The right rear corner cover of a robot's base stays fixed while the cover beside it comes off, and it carries a spray nozzle. This part holds it to the chassis wall. From the floor under the axle's middle, with x to the left and y to the rear: the wall's outer face is at x -103.8, ends at y 195 in its upper part, and has M5 threads at y 175, heights 183, 207, 310 and 334. The cover is 3 mm thick, runs from height 48 to 382 and is bonded on. Its outside is a 75 mm radius about roughly x -171, y 209, bulging slightly with height. The nozzle passes through it at height 112, 42 degrees back from the x axis, with a 16 mm washer inside. Allow for a 100 N kick from any side. Fifty are needed a year.

I split the job into a spine that is glued into the cover and two arms that reach the wall. The spine is 40 mm wide and 4 mm thick and follows the cover's double curve with 0.2 mm for glue. It runs from height 126 to 352, so it starts 14 mm above the nozzle and clears its washer by 6 mm.

The arms sit at heights 195 and 322, midway between each pair of threads. They are 10 mm thick and widen from 20 mm at the spine to 29 mm at the wall. A 100 N kick up or down, shared by both arms over about 143 mm, bends them at 100 × 143 / 2 / 407 = 18 MPa, just over a third of the 48 MPa that PA12 takes. The 407 mm³ allow for the slant at which the arms meet the wall: square to its length, each is 24.4 mm wide there.

Each foot is 8 mm thick with 5.5 mm holes 12 mm above and below the arm's middle, which leaves room for the screw heads. The 8 mm are for a kick from behind at the cover's lower edge. That puts 100 × (322 - 48) / 127 = 216 N on the lower arm, 121 mm out from the wall. The foot tips on its front edge, 10 mm from the screws, and each screw holds 216 × 121 / 10 / 2 = 1307 N. Over the 7 mm between arm and screw this would bend a 5 mm foot at 1307 × 7 / (29 × 5² / 6) = 76 MPa, and PA12 breaks at about 48. At 8 mm it is 1307 × 7 / (29 × 8² / 6) = 30 MPa, and M5 x 16 screws still reach through foot and wall. Sintering gives the curved back and the arms in one piece.

CAD program (CadQuery, mm):

```python
"""Right strut."""

import math
import cadquery as cq

WALL_T = 4.76
CLEAR = {3: 3.4, 4: 4.5, 5: 5.5, 6: 6.6, 8: 9, 10: 10.5}
BOND = 0.2  # glue line behind the covers
BASE_ROWS = [(20, 235, 200, 337), (110, 243.5, 207, 347), (200, 246.5, 209, 350), (300, 243.5, 207, 346), (400, 232, 201, 332)]  # z, half width, end of the flat side, half length
CORNER_R = 75
COVER_T = 3
WALL_IN = 99
WALL_OUT = WALL_IN + WALL_T
WALL_HALF = 195
STRUT_Y, STRUT_ZS, STRUT_FOOT = 175, (195, 322), 8  # where the rear corners are screwed to the walls; the feet are thick enough for a kick from behind
STRUT_SCREWS = [(STRUT_Y, z + dz) for z in STRUT_ZS for dz in (-12, 12)]
NOZZLE_Z, NOZZLE_ANGLE = 112, 42  # on the rear corners, turned this far from x


def block(x, y, z):
    """A box between two values on each axis."""
    return cq.Workplane("XY", origin=(x[0], y[0], z[0])).box(x[1] - x[0], y[1] - y[0], z[1] - z[0], centered=False)


def along_z(points, low, high):
    return cq.Workplane("XY", origin=(0, 0, low)).polyline(points).close().extrude(high - low)


def base_plan(z, half, flat, nose, inset=0):
    """The base from above: flat sides, round corners and an arc at each end."""
    reach, rise = half - CORNER_R, nose - flat
    arc = (reach ** 2 + rise ** 2 - CORNER_R ** 2) / (2 * (rise - CORNER_R))
    sweep = math.asin(reach / (arc - CORNER_R))
    start, middle, end = [
        (reach + (CORNER_R - inset) * math.sin(a), flat + (CORNER_R - inset) * math.cos(a))
        for a in (math.pi / 2, (sweep + math.pi / 2) / 2, sweep)
    ]
    plan = cq.Workplane("XY", origin=(0, 0, z)).moveTo(start[0], -flat)
    for s in (1, -1):
        plan = (
            plan.lineTo(s * start[0], s * start[1])
            .threePointArc((s * middle[0], s * middle[1]), (s * end[0], s * end[1]))
            .threePointArc((0, s * (nose - inset)), (-s * end[0], s * end[1]))
            .threePointArc((-s * middle[0], s * middle[1]), (-s * start[0], s * start[1]))
        )
    return plan.close().val()


def base_skin(inset=0):
    """The solid under the white covers' outer face, or under a face that far inside it."""
    return cq.Workplane(obj=cq.Solid.makeLoft([base_plan(*row, inset) for row in BASE_ROWS]))


def base_row(z):
    """Half width, end of the flat side and half length of the skin at a height."""
    shares = [math.prod((z - other[0]) / (row[0] - other[0]) for other in BASE_ROWS if other is not row) for row in BASE_ROWS]
    return [sum(share * row[k] for share, row in zip(shares, BASE_ROWS)) for k in (1, 2, 3)]


def make_left_strut():
    """A spine that is glued into the corner over its nozzle, on two arms with feet for the wall."""
    out = cq.Vector(math.cos(math.radians(NOZZLE_ANGLE)), math.sin(math.radians(NOZZLE_ANGLE)), 0)
    half, flat, _ = base_row(STRUT_ZS[0])
    tip, along = cq.Vector(half - CORNER_R, flat, 0) + out * CORNER_R, cq.Vector(0, 0, 1).cross(out)
    strut = along_z(
        [tip + along * 20, tip + along * 20 - out * 25, tip - along * 20 - out * 25, tip - along * 20],
        NOZZLE_Z + 14,
        STRUT_ZS[1] + 30,
    ).cut(base_skin(COVER_T + BOND + 4))
    for z in STRUT_ZS:
        arm = along_z([(WALL_OUT, STRUT_Y - 10), tip - along * 10, tip + along * 10, (WALL_OUT, WALL_HALF - 1)], z - 5, z + 5)
        foot = block((WALL_OUT, WALL_OUT + STRUT_FOOT), (STRUT_Y - 10, WALL_HALF - 1), (z - 19, z + 19))
        strut = strut.union(arm).union(foot)
    screws = cq.Workplane("YZ", origin=(WALL_OUT, 0, 0)).pushPoints(STRUT_SCREWS).circle(CLEAR[5] / 2).extrude(STRUT_FOOT)
    return strut.intersect(base_skin(COVER_T + BOND)).cut(screws)


result = make_left_strut().mirror("YZ")
```
